A machine cabinet stands on four levelling feet. Something must close the lower end of each corner post and take the foot's stud. Eighty are needed a year, and one design should serve all four corners.

- The post is a 50 x 80 tube with a 3 mm wall. Its outer corner is the datum. Left and right corners are mirror images.
- The neighbouring rails' undersides are level with the post's end.
- The foot's stud is M16 x 2. Its axis is 25 from both outer faces; it rises into the tube, and a nut locks it from below.
- Nothing may stand out past the cabinet's outer faces.
- Load: 2.2 kN upwards, when the machine rocks on two feet.

One design for mirrored corners means a shape that is symmetrical about its diagonal. A square plate with the thread 25 mm from two adjacent edges fits every corner by turning it. At 90 x 90 mm it covers the post's 80 mm side with 10 mm to spare and reaches under the rails.

The thickness of 10 mm comes from the thread and from bending. It gives five turns of M16, with a shear of 2,200 / (π x 14 x 10) = 5 N/mm². Taken as a strip across the tube's 44 mm opening, less the hole, the plate sees 2,200 x 44 / 4 on 467 mm³, or 52 N/mm². S235 carries that well and welds to the post.

The blank is laser-cut with 3 mm corners. The thread is cut after welding, so heat cannot distort it.

The part in build123d (millimetres):

```python
"""Foot plate. The origin is on the thread's axis, at the underside; the post's outer corner is at x = y = -25, and its end stands on z = 10."""

from build123d import *

TUBE_R = 3
FOOT_PLATE, FOOT_PLATE_T, FOOT_INSET = 90, 10, 25
FOOT_THREAD = 16


def barrel(d, z, places=(Location(),), mode=Mode.ADD):
    """A cylinder between two heights, along the z of each place."""
    with Locations(*[at * Pos(0, 0, sum(z) / 2) for at in places]):
        Cylinder(d / 2, abs(z[1] - z[0]), mode=mode)


def bore(d, z, places=(Location(),)):
    barrel(d, z, places, Mode.SUBTRACT)


with BuildPart() as plate:
    with BuildSketch():
        with Locations((FOOT_PLATE / 2 - FOOT_INSET, FOOT_PLATE / 2 - FOOT_INSET)):
            RectangleRounded(FOOT_PLATE, FOOT_PLATE, TUBE_R)
    extrude(amount=FOOT_PLATE_T)
    bore(FOOT_THREAD, (0, FOOT_PLATE_T))

result = plate.part
```
